Wanted: the nut that clamps the front bearings on a milling spindle's shaft and, with the fixed cover round it, keeps chips and cutting fluid out. It turns at up to 25,000 rpm. Distances run rearward from the tool face.

- Shaft: M35 x 1.5 thread from 11 to 20.5 mm; ground 35.006 mm seat from 23.5 mm to the bearing.
- Bearing: inner ring 41.7 mm across, front face at 28 mm. Touch nothing outside it.
- Cover: front face at 16.5 mm, recess 51.3 mm across with its floor at 18.65 mm. On the floor stands a ridge, 43.5 to 47.1 mm in diameter and 1.5 mm high. Behind the floor the bore is 40.8 mm.
- Gaps to the cover: 0.10 to 0.20 mm, without contact.
- Sealing air at 1.5 bar enters the cover's bore behind the floor and blows out through these gaps.
- Bearing preload of 400 N bears on the nut, plus the cutter's thrust.
- Fitters must be able to tighten it from the front, and to trim the balance of the finished spindle there.
- 300 a year.

A thread alone would let the nut sit off-centre, which at 25,000 rpm means vibration and a rubbing seal. So behind the thread the nut has a ground bore of 35.016 mm, which fits the shaft's 35.006 mm seat with 0.01 mm of play. A relief 3 mm wide separates thread and bore.

- The 40.5 mm hub presses only on the inner ring and clears the cover's bore by 0.15 mm.
- The 51 mm rim turns inside the cover's recess. A groove 1.5 mm deep, from 43.2 to 47.4 mm diameter, takes the cover's ridge, again with 0.15 mm all round.
- Four M3 holes, 5.5 mm deep at 20.5 mm radius, take the driver's pins and later the balance screws. The rim stays smooth.
- Nothing in the nut's shape locks it, and it could work loose as the spindle brakes, so its thread is fitted with thread locking compound. The fitter puts this in the nut's thread: on the shaft's, the ground bore would pick it up in passing.

17-4PH resists cutting fluid and is strong enough for the speed: the rim runs at 67 m/s, which gives about 7,800 × 67² = 35 MPa. The nut is turned and ground, with its seat and end face cut in one chucking so that it clamps the bearing squarely.

The model, in CadQuery:

```python
"""Nose nut. z runs rearward from its front face, which lies 10.5 mm behind the tool face."""

import cadquery as cq

EDGE = 0.4  # chamfer on turned edges
FLOAT = 0.01  # play of the ground bore on the shaft's seat
K5 = 0.006  # interference of bearing seats

NUT_Z = 10.5
FRONT_BEARING_Z = 28
NUT_D = 51
NOSE_THREAD_D = 35
FRONT_BEARING_BORE = 35
TRIM_D = 3
PIN_HOLE_R, PIN_HOLE_START, PIN_HOLE_COUNT, PIN_HOLE_DEPTH = 20.5, 15, 4, 5.5
RELIEF = 3
NOSE_RELIEF_Z = 22
FRONT_SEAT = FRONT_BEARING_BORE + K5
GAP, RIM_W, RIDGE_W, RIDGE_H, NUT_T, HUB_D = 0.15, 1.8, 1.8, 1.5, 8, 40.5
NUT_L = FRONT_BEARING_Z - NUT_Z
RIDGE_OD = NUT_D - 2 * (RIM_W + GAP)
RIDGE_ID = RIDGE_OD - 2 * RIDGE_W
NUT_RELIEF_Z = NOSE_RELIEF_Z - NUT_Z

outside = [
    (NUT_D / 2 - 0.8, 0),
    (NUT_D / 2, 0.8),
    (NUT_D / 2, NUT_T - 0.2),
    (NUT_D / 2 - 0.2, NUT_T),
    (HUB_D / 2, NUT_T),
    (HUB_D / 2, NUT_L - EDGE),
    (HUB_D / 2 - EDGE, NUT_L),
]
thread_r = NOSE_THREAD_D / 2  # fitted with thread locking compound, the nut's only lock
relief_r = thread_r + 0.3
seat_r = (FRONT_SEAT + FLOAT) / 2
inside = [
    (thread_r, 0),
    (thread_r, NUT_RELIEF_Z - RELIEF / 2),
    (relief_r, NUT_RELIEF_Z - RELIEF / 2),
    (relief_r, NUT_RELIEF_Z + RELIEF / 2),
    (seat_r, NUT_RELIEF_Z + RELIEF / 2),
    (seat_r, NUT_L - EDGE),
    (seat_r + EDGE, NUT_L),
]

nut = cq.Workplane("XZ").polyline(outside + inside[::-1]).close().revolve(360, (0, 0, 0), (0, 1, 0))

# labyrinth groove
groove = (
    cq.Workplane("XY", origin=(0, 0, NUT_T))
    .circle(RIDGE_OD / 2 + GAP)
    .circle(RIDGE_ID / 2 - GAP)
    .extrude(-RIDGE_H)
)

# tapped for the nut's driver and for trim screws
pin_holes = (
    cq.Workplane("XY")
    .polarArray(PIN_HOLE_R, PIN_HOLE_START, 360, PIN_HOLE_COUNT)
    .circle(TRIM_D / 2)
    .extrude(PIN_HOLE_DEPTH)
)

result = nut.cut(groove).cut(pin_holes)
```
